- Left one of two cranks that beat a manta figure's wings; it works two rods.
- Datum: back face on the axis, z forward; mm.
- Shaft: 3 mm with a flat, 6.2 deep from behind; must be fixed so that it can come off again.
- Mating gear: straight bevel, 17 teeth, module 1, 20° pressure angle, 5 face. The axes open by 20°; extra spacing 0.45.
- Outer rod: eye 10.7, 1 thick, mid-plane z 7. Inner rod: eye 8.3, mid-plane z 11.5. A loose ring, 10.9 bore, 3.3 long, lies between them.
- With the wings level, the outer eye's centre stands 1.95 inboard and 1.13 below the axis, the inner one's 1.0 and 1.73.
- End cap: lands at z 12.3, with a 2 mm stem 5.8 long.
- Worst torque 145 N mm; 46 rpm.
- The two gears must be timed by eye.
- 50 a year.

Gear and both eccentrics are one powder-printed piece in PA12, so the angle between them can't slip and no gear cutter is needed. It is printed with its axis upright, to keep teeth and eccentrics round.

At 145 N mm the teeth carry 145 / 8.5 = 17 N. Over a 5 mm face of module 1 that is about 11 MPa.

A 15 mm collar backs the outer rod. The outer eccentric is 10.4 mm wide and 4.5 mm long, and reaches nearly through the loose ring, so its rod can't drift off it. The inner one is 8 mm wide, which leaves 1 mm of nylon beside the stem's bore. The larger just contains the smaller, so outer rod and ring slide on over it.

A set screw in a square nut bears on the shaft's flat. The nut sits in a slot 3.45 mm wide, open to the back, where it can't turn. A dot on the collar shows the timing.

CAD program (build123d, mm):

```python
"""Left crank gear."""

import math
from build123d import *

SPLAY = 10  # both hinges of a wing open toward the nose
UNDERSIZE = 0.02  # a hole prints small: it is drawn this much under the drill or reamer that finishes it
LEAD_IN, EDGE = 0.3, 0.2  # chamfers
MODULE = 1
TEETH = 17
FACE = 5
PRESSURE_ANGLE = 20
GEAR_Y = 25
INNER_THROW, OUTER_THROW, INNER_PIN_D, OUTER_PIN_D, COLLAR_D = 2, 2.25, 8, 10.4, 15
PHASE, LAG = -120, 30  # with the wings level the beat is low in its upstroke, so the tips pass 15 over the desk; the outer eccentric trails
INNER_PIN, OUTER_PIN = ((throw * math.cos(math.radians(a)), throw * math.sin(math.radians(a))) for throw, a in ((INNER_THROW, PHASE), (OUTER_THROW, PHASE - LAG)))
SEAT_DEEP = 7.4
SET_SCREW_HOLE = 1.8
NUT_FLATS, NUT_THICK, NUT_SEAT, NUT_PLAY = 3.2, 1, 4.2, 0.25  # a DIN 562 square nut, 4 or more across corners, lies in a slot and bears outward at this radius
SET_ANGLE = -4.5 * 360 / TEETH  # the set screw lies under the tooth gap that looks down at the belly
DOT_D, DOT_DEEP, DOT_AT = 1, 0.5, 6  # timing marks on the collars: both stand upright together
CAP_STEM_D = 2
ROD_SEAT = 1.6
INNER_ROD_Y, OUTER_ROD_Y = 13.5, 18  # the rods' planes, measured aft on the same scale as GEAR_Y, the gear's back face
CAP_Y = INNER_ROD_Y - ROD_SEAT / 2
SHAFT_D = 3


def as_printed(diameter):
    """The radius of a hole before it is drilled or reamed to that diameter."""
    return (diameter - UNDERSIZE) / 2


def gear_outline(z):
    """Involute teeth at that height of the pitch cone, one of them on +X."""
    size = MODULE + (z - FACE / 2) * math.tan(math.radians(SPLAY)) * 2 / TEETH
    pitch, angle = size * TEETH / 2, math.radians(PRESSURE_ANGLE)
    base, root, tip = pitch * math.cos(angle), pitch - 1.25 * size, pitch + size
    involute = lambda a: math.tan(a) - a
    half = lambda r: math.pi / 2 / TEETH + involute(angle) - involute(math.acos(min(base / r, 1)))
    corner = lambda r, way, k: (r * math.cos(math.tau * k / TEETH + way * half(r)), r * math.sin(math.tau * k / TEETH + way * half(r)))
    with BuildSketch(Plane.XY.offset(z), mode=Mode.PRIVATE) as teeth:
        with BuildLine():
            for k in range(TEETH):
                for way in (-1, 1):
                    Line(corner(root, way, k), corner(base, way, k))
                    ThreePointArc(*(corner(r, way, k) for r in (base, pitch, tip)))
                Line(corner(tip, -1, k), corner(tip, 1, k))
                RadiusArc(corner(root, 1, k), corner(root, -1, k + 1), -0.7 * size)
        make_face()
    return teeth.sketch


def set_screw_place(radius):
    """On the set screw's axis in its gear, Z outward."""
    return Rot(0, 0, SET_ANGLE) * Pos(radius, 0, FACE / 2) * Rot(0, 90, 0)


side = -1

collar, step, top = GEAR_Y - OUTER_ROD_Y - ROD_SEAT / 2, GEAR_Y - INNER_ROD_Y - ROD_SEAT / 2, GEAR_Y - CAP_Y
with BuildPart() as gear:
    loft([gear_outline(0), gear_outline(FACE)], ruled=True)
    with BuildSketch(Plane.XY.offset(FACE)):
        Circle(COLLAR_D / 2)
    extrude(amount=collar - FACE)
    for (x, y), d, end in ((OUTER_PIN, OUTER_PIN_D, step), (INNER_PIN, INNER_PIN_D, top)):
        with BuildSketch(Plane.XY.offset(collar)), Locations((side * x, y)):
            Circle(d / 2)
        extrude(amount=end - collar)
        chamfer(gear.edges().group_by(Axis.Z)[-1], EDGE)
    with Locations((0, 0, top)):
        CounterSinkHole(as_printed(CAP_STEM_D), CAP_STEM_D / 2 + EDGE, top, 90)
    with Locations(Rot(180, 0, 0)):
        CounterSinkHole(SHAFT_D / 2, SHAFT_D / 2 + LEAD_IN, SEAT_DEEP, 90)
    with Locations(set_screw_place(MODULE * TEETH)):
        Hole(as_printed(SET_SCREW_HOLE), MODULE * TEETH)
    with BuildSketch(set_screw_place(NUT_SEAT)):  # the nut's slot, open to the gear's back
        with Locations((-(NUT_FLATS + NUT_PLAY) / 2, 0)):
            Rectangle(FACE, NUT_FLATS + NUT_PLAY, align=(Align.MIN, Align.CENTER))
    extrude(amount=-NUT_THICK - NUT_PLAY, mode=Mode.SUBTRACT)
    with Locations((0, DOT_AT, collar)):
        Hole(DOT_D / 2, DOT_DEEP)

result = gear.part
```
